The motor of a patrol robot sits inside its wheel, open toward the vehicle. This cover turns with the wheel and closes that side. Datum: the rim's inner end face, z toward the vehicle.
- Rim: aluminium, 156 mm outside, 140 bore, six M4 threads on a 148 mm circle.
- A solid tyre sits on the rim and stands 1 mm past its face up to 169 mm diameter. It must be pinched there and kept from creeping off under 450 N sideways.
- A fixed hub, 70 mm across, passes through the middle; a shaft seal 70 × 90 × 10 runs on it.
- Windings begin 6 mm inside the rim (z = -6); fixed parts outside begin at z = 16.
- The motor must breathe through an M6 vent plug as it warms and cools.
- Puddles, salt, grit. 200 a year.

Seal, rim and tyre all want round faces on one axis, so I turn the cover from a sawn ring of 6061-T6.

- A spigot of 139.95 mm reaches 3 mm into the rim and centres the seal on the axle. It stops 3 mm before the windings.
- The disc is 168 mm across and 5 mm thick outside the rim. It overlaps the tyre by 6 mm all round and presses its edge back by 1 mm. Six countersunk M4 screws pull it down and leave nothing for grit to catch on.
- The seal's seat is 90 mm, 10.5 mm deep, bored from inside. A lip of 73 mm bore, 1.5 mm thick, stops the seal from walking out. This needs a 4 mm boss, 102 mm across, which ends 7 mm short of the fixed parts.
- The vent's hole is 58 mm off the axis, where the disc is 8 mm thick and has room for thread.

Powder coat protects it from salt. It is 0.06 to 0.1 mm thick and would add at least 0.12 mm to the spigot, which has 0.05 mm of play in the rim. So the spigot, the face that lies on the rim, the seal's seat and the vent's thread are masked.

The screws and the spigot alone don't keep water out: it would creep past them into the motor. So I bed the cover on the rim in flange sealant, all round the spigot and round each screw hole. Whoever takes it off cleans both faces and beds it anew.

CAD program (build123d, mm):

```python
"""Inner wheel cover. Here z = 0 is the tyre's middle and z points away from the vehicle; the rim's inner end face lies at z = -28."""

import math
from build123d import *

LEAD_IN = 0.5
CLEAR = {3: 3.4, 4: 4.5, 5: 5.5, 6: 6.6}  # ISO 273, medium
SINK = 2.24  # ISO 10642 head, in diameters
RIM_HALF = 28
RIM_FACE = 24
RIM_PCD = 148
RIM_SCREWS = 6
RIM_IN = [(140, -RIM_HALF, 18), (137, 18, RIM_FACE)]
DISC_D, DISC_Z = 168, 33
INNER_OUT = [(102, -37, -DISC_Z), (DISC_D, -DISC_Z, -RIM_HALF), (RIM_IN[0][0] - 0.05, -RIM_HALF, -25)]
INNER_IN = [(73, -37, -35.5), (90, -35.5, -25)]  # seat of a DIN 3760 seal 70 x 90 x 10
BREATHER_AT = (0, -58)


def ring_of(d, count, start=0):
    return [(d / 2 * math.cos(a), d / 2 * math.sin(a)) for a in (math.radians(start + k * 360 / count) for k in range(count))]


def stepped(steps, bore=False, blind=False):
    """The (diameter, z) points of a turned outline, with a lead-in on every outside corner."""
    points, way = [], 1 if bore else -1
    for k, (d, z0, z1) in enumerate(steps):
        low = k == 0 or (steps[k - 1][0] - d) * way > 0
        high = not blind if k == len(steps) - 1 else (steps[k + 1][0] - d) * way > 0
        points += [(d + 2 * LEAD_IN * way, z0), (d, z0 + LEAD_IN)] if low else [(d, z0)]
        points += [(d, z1 - LEAD_IN), (d + 2 * LEAD_IN * way, z1)] if high else [(d, z1)]
    return points


def section(outside, inside=()):
    """Half the section of a turned piece, from (diameter, z) points that rise with z."""
    inside = list(inside) or [(0, outside[0][1])]
    if inside[-1][1] < outside[-1][1]:
        inside += [(0, inside[-1][1])] * (inside[-1][0] > 0) + [(0, outside[-1][1])]
    with BuildSketch(Plane.XZ) as half:
        Polygon(*[(d / 2, z) for d, z in outside + inside[::-1]], align=None)
    return half.sketch


def on(plane, spots):
    return [plane.location * Pos(x, y) for x, y in spots]


def under(z):
    return Plane((0, 0, z), x_dir=(1, 0, 0), z_dir=(0, 0, -1))


RIM_SPOTS = ring_of(RIM_PCD, RIM_SCREWS)

# Powder coated, but for the spigot, the face that lies on the rim, the seal's seat and the vent's thread.
# Bedded on the rim in flange sealant, all round the spigot and round each screw hole
with BuildPart() as cover:
    revolve(section(stepped(INNER_OUT), stepped(INNER_IN, True)), Axis.Z)
    with Locations(*on(under(-DISC_Z), RIM_SPOTS)):
        CounterSinkHole(CLEAR[4] / 2, SINK * 2, DISC_Z - RIM_HALF, 90)
    with Locations(BREATHER_AT):
        Hole(3)

result = cover.part
```
